Two slides in each welding machine need an end piece that carries the drive motor, 400 a year in all. Heights are from the slide's underside, widths from its centreline. The motor has a 60 mm square flange, a 50 mm pilot, four M5 clearance holes on a 49.5 mm square and a 14 mm shaft 30 mm long, with its axis at 34 mm height. Its coupling ends 4 mm inside the slide's end face, has a bore 16 mm deep, and must grip at least 10 mm of shaft. The end face is 135 mm wide and 72 high, with M3 threads 53.5 out at 5, 64 out at 36 and 35.5 out at 65.5, and 5 mm pins 42 out at 6, standing out 5 mm. Peak motor torque is 3.8 N m; screw thrust is taken elsewhere.

Thickness comes from the shaft: 30 mm less the 4 mm gap less the cap is what the coupling grips. A 12 mm cap gives 14 mm, which is over the 10 required and still 2 mm short of the bore's end.

I mill it from 6061 plate. The 50 mm pilot bore goes right through, with a lead-in on the motor side. Two 5.02 mm reamed holes fit the slide's pins, so motor and screw line up without adjustment.

The four M5 threads run through the plate. At 3.8 N m on a 35 mm radius each carries only 3.8 / (4 x 0.035) = 27 N. Six M3 clearance holes fasten the cap to the base and its cover. It is anodised.

CAD program (build123d, mm):

```python
"""Slim motor cap."""

from functools import cache
from typing import NamedTuple
from build123d import *

CLEARANCE = {3: 3.4, 4: 4.5, 5: 5.5, 6: 6.6, 8: 9}
LEAD_IN = 0.5
DOWEL_L = 12
DOWEL_OUT = 5
DOWEL_PRESS, DOWEL_SLIP, DOWEL_DRILL = 4.98, 5.02, 4.9  # the two reamers and their drill
UP = (0, 0, 1)
LEFT = (-1, 0, 0)
RIGHT = (1, 0, 0)
AFT = (0, 1, 0)
CUT = Mode.SUBTRACT


class Rail(NamedTuple):
    w: float
    h: float
    waist: float
    thread: int
    hole: float
    head: float
    sink: float
    top: float  # from the rail's seat to the top of a block
    block_w: float
    block_l: float
    steel_l: float
    holes: tuple
    deep: float


class Stage(NamedTuple):
    w: float
    h: float
    length: float
    floor: float
    wall_h: float
    deck: float  # top of the carriage under the cover
    rail: Rail
    gauge: float  # from the middle to each rail
    carriage: float
    block_x: float
    wing_x: float
    sink: float  # counterbores of the block screws
    feet: tuple
    dowels: tuple  # they locate the base on what carries it
    buffer: float
    grooves: tuple  # along the outside of the walls
    nut_port: tuple  # the ball nut's grease nipple: along the carriage, and its side


RAIL_15 = Rail(15, 15, 11, 4, 4.5, 7.5, 5.3, 28, 34, 61.4, 39.4, (26, 26), 5)
SLIM = Stage(135, 72, 520, 10, 48, 57, RAIL_15, 42, 104, 32, 40, 5, (70, 135, 200), (54, 222), 16, (12, 31), (-6, -1))
STAGE_WALL = 7
SEAT = 2
SCREW_H = 24
PORT_IN = 32
PORT_DOWN = 6.5
MOTOR_CAP_T = 12
SERVO_PILOT = 50
SERVO_PITCH = 49.5
LOW = (Align.CENTER, Align.CENTER, Align.MIN)
HIGH = (Align.CENTER, Align.CENTER, Align.MAX)


def both(size, about=0):
    return (about - size, about + size)


def frame(origin, x, z):
    return Plane(origin, x_dir=x, z_dir=z).location


def on(way, xs, ys, zs):
    """Places on a face that looks along way; each coordinate is one number or several."""
    many = lambda v: v if hasattr(v, "__iter__") else (v,)
    across = AFT if way in (LEFT, RIGHT) else RIGHT
    return [frame((x, y, z), across, way) for x in many(xs) for y in many(ys) for z in many(zs)]


def carried(owners, places):
    return [o * p for o in (owners if isinstance(owners, list) else [owners]) for p in places]


def lifted(places, by):
    return [p * Pos(0, 0, by) for p in places]


def rod(d, z, places=(Location(),), mode=Mode.ADD):
    with Locations(*lifted(places, min(z))):
        Cylinder(d / 2, abs(z[1] - z[0]), align=LOW, mode=mode)


def outline(points, plane=Plane.XY):
    """A face inside corners (x, y) or (x, y, radius)."""
    face = Face(Wire.make_polygon([p[:2] for p in points]))
    for x, y, r in (p for p in points if len(p) == 3):
        face = face.fillet_2d(r, [face.vertices().sort_by_distance((x, y, 0))[0]])
    return plane * (face if face.normal_at().Z > 0 else -face)


def mirrored(half):
    """The corners of a section that is symmetric about x = 0, from those of its right half."""
    return [*half, *[(-p[0], *p[1:]) for p in reversed(half)]]


def drilled(places, d, depth):
    rod(d, (-depth, 0), places, CUT)


def reamed(places, d, through=0):
    """For dowels: through a plate of that thickness, or else blind."""
    depth = through or (DOWEL_L - DOWEL_OUT if d == DOWEL_PRESS else DOWEL_OUT) + 1
    drilled(places, d, depth)
    if not through:
        drilled(places, DOWEL_DRILL, depth + 1)


def bored(places, d, depth):
    """A seat with a lead-in."""
    drilled(places, d, depth)
    with Locations(*places):
        Cone(d / 2, d / 2 + LEAD_IN, LEAD_IN, align=HIGH, mode=CUT)


SERVO_HOLES = on(UP, both(SERVO_PITCH / 2), both(SERVO_PITCH / 2), 0)


def seat_z(s):
    return s.floor + SEAT


def axis_z(s):
    return s.floor + SCREW_H


def base_ports(s, way, x):
    return on(way, x, both(s.w / 2 - 14), s.floor / 2) + on(way, x, both((s.w - STAGE_WALL) / 2), s.wall_h - 12)


def cover_ports(s, way, x):
    return on(way, x, both(s.w / 2 - PORT_IN), s.h - PORT_DOWN)


def cap_dowels(s, way, x):
    return on(way, x, both(s.gauge), seat_z(s) / 2)


def along_screw(s, x):
    return on(RIGHT, x, 0, axis_z(s))[0]


def end_cap(s, t):
    extrude(outline(mirrored([(s.w / 2, 0, 1), (s.w / 2, s.wall_h + 4, 12), (s.w / 2 - 14, s.h, 12)]), Plane.YZ), t)
    drilled(base_ports(s, RIGHT, t) + cover_ports(s, RIGHT, t), CLEARANCE[3], t)


def motor_cap(s):
    end_cap(s, MOTOR_CAP_T)
    bored([along_screw(s, MOTOR_CAP_T)], SERVO_PILOT, MOTOR_CAP_T)
    drilled(carried(along_screw(s, MOTOR_CAP_T), SERVO_HOLES), 5, MOTOR_CAP_T)
    reamed(cap_dowels(s, LEFT, 0), DOWEL_SLIP)


@cache
def make_slim_motor_cap():
    with BuildPart() as cap:
        motor_cap(SLIM)
    return cap.part


result = make_slim_motor_cap()
```
